Users keep several similar storage cases in one drawer and need to tell them apart from the front.

Requirements:
- Show one printed line, 28 mm long and 4 mm high, with a margin round it.
- Stick to the flat front of a clear polycarbonate lid. The free height there is 23 mm, between a latch tab below and the rounded top edge.
- Leave most of the front clear, since the contents are viewed through it.
- Survive wiping with a damp cloth at room temperature.
- Quantity: 1,000 a year, one on each case.

The text sets the size: 28 x 4 mm with a margin of 2 mm at the ends and 1.25 mm above and below gives 32 x 6.5 mm. That takes under a third of the free height, so the lid's front stays clear.

It is polyester film, 0.1 mm thick, which does not swell or tear when wiped as paper would. The outline is die-cut. Its corners are rounded to 1.5 mm because a square corner is where a cloth starts to lift a label.

The part in OpenSCAD (millimetres):

```openscad
// Model label.

$fn = 96;

FILM = 0.1;
MODEL_LABEL = [32, 6.5, 1.5]; // length, width, corner radius

module rounded_rectangle(length, width, radius) {
    offset(r = radius)
        square([length - 2 * radius, width - 2 * radius], center = true);
}

linear_extrude(height = FILM)
    rounded_rectangle(MODEL_LABEL[0], MODEL_LABEL[1], MODEL_LABEL[2]);
```
